A hydraulic motor stands above the curved hood of an underwater dredging head and drives an auger below through a 60 mm tube; this part carries the motor's mounting plate and shields the tube on three sides, while a separate flat plate closes the front. From the auger's axis, with z along the drive and x forward, the mounting plate's underside is at z = 260, the hood's outside is a cylinder of 92 mm radius about x = -2, z = 69, and an upright plate on it runs from (35, 155) to (60, 197). The motor's two bolts are 106.4 mm apart across the head, its torque reaches 160 N m, the tube keeps the auger's gearbox from turning, against 320 N m about the auger's axis, by bearing on the mounting plate, and 60 sets a year work in water and grit.

Three sides with an open front make a U, so the cowl is one 4 mm sheet of S235, laser-cut and folded at the two rear corners. Once mounting plate and front plate are welded on, it is a closed box.

Inside, it is 132 mm across the head, so that the motor's bolts, 106.4 mm apart, sit within its walls. Its rear wall stands 48 mm behind the drive's axis, which leaves 18 mm behind the tube.

The lower edges are cut to the hood's curve and the upright plate, so the cowl stands on them along its rim and can be welded there without packing. Only the two bends end square, up to 5 mm above the hood, and the weld fills these corners. The rear wall is about 111 mm high.

Strength is no concern: as a closed box it shears at 160,000 / (2 × 132 × 96 × 4) = 1.6 MPa. The tube's push on the mounting plate, 320,000 / 260 = 1,230 N, adds 1,230 / (2 × 96 × 4) = 1.6 MPa in the side walls, which makes 3.2 MPa. The 4 mm serve for welding to the hood and for knocks.

The part in CadQuery (millimetres):

```python
"""Drive cowl, drawn from the auger's axis in the head's side view: x is level and forward, z is up, and the drive leans back from z by HEAD_TILT."""

import math
import cadquery as cq

WALL, BEND = 4, 4  # body sheet and its inside bend radius
HEAD_TILT = 24
HOOD_UPPER, HOOD_END = (-30, 62, 92), (-31, 156)
UPSTAND_TOP = (-25, 204)
COWL_W = 66
COWL_L = 48
COWL_TOP = 260
DECK_Z = 112


def polar(radius, angle, centre=(0, 0)):
    return centre[0] + radius * math.cos(math.radians(angle)), centre[1] + radius * math.sin(math.radians(angle))


def tilted(x, z):
    """A point given along the head's tilted axes, in the head's side view."""
    return polar(z, HEAD_TILT + 90, polar(x, HEAD_TILT))


def lean(body):
    """A body drawn along the head's tilted axes, set in the head's side view."""
    return body.rotate((0, 0, 0), (0, 1, 0), -HEAD_TILT)


def block(x0, x1, y, z0, z1):
    """A block from x0 to x1 and z0 to z1 that reaches y to either side."""
    return cq.Workplane("XY", origin=((x0 + x1) / 2, 0, z0)).rect(x1 - x0, 2 * y).extrude(z1 - z0)


hx, hz, hood_r = HOOD_UPPER
tilt = math.radians(HEAD_TILT)
hood_x = hx * math.cos(tilt) + hz * math.sin(tilt)  # the hood's centre along the tilted axes
hood_z = hz * math.cos(tilt) - hx * math.sin(tilt)


def hood_top(x):
    """The height of the hood's upper bend at x, both along the tilted axes."""
    return hood_z + math.sqrt(hood_r**2 - (x - hood_x) ** 2)


# The sheet bent round the back of the drive
front = 2 * COWL_L
outside = block(-COWL_L - WALL, front, COWL_W + WALL, DECK_Z, COWL_TOP + 10).edges("|Z and <X").fillet(BEND + WALL)
inside = block(-COWL_L, front, COWL_W, DECK_Z, COWL_TOP + 10).edges("|Z and <X").fillet(BEND)
channel = lean(outside.cut(inside))

# The side view: the sides sit on the hood, the bends end square
bend_x = -COWL_L + BEND
bend_z = hood_top(bend_x)
ex, ez = HOOD_END[0] - hx, HOOD_END[1] - hz
arc_start = math.degrees(math.atan2(ez, ex) + math.acos(hood_r / math.hypot(ex, ez)))
arc_end = HEAD_TILT + math.degrees(math.acos((bend_x - hood_x) / hood_r))
back = -COWL_L - WALL - 10
side = (
    cq.Workplane("XZ")
    .moveTo(*UPSTAND_TOP)
    .lineTo(*HOOD_END)
    .lineTo(*polar(hood_r, arc_start, (hx, hz)))
    .threePointArc(polar(hood_r, (arc_start + arc_end) / 2, (hx, hz)), tilted(bend_x, bend_z))
    .lineTo(*tilted(back, bend_z))
    .lineTo(*tilted(back, COWL_TOP))
    .lineTo(*tilted(COWL_L, COWL_TOP))
    .close()
    .extrude(COWL_W + WALL + 10, both=True)
)

# The rear panel reaches down to the hood between the bends
rear = lean(block(-COWL_L - WALL, -COWL_L, COWL_W - BEND, hood_top(-COWL_L), COWL_TOP))

cowl = channel.intersect(side).union(rear)

result = cowl
```
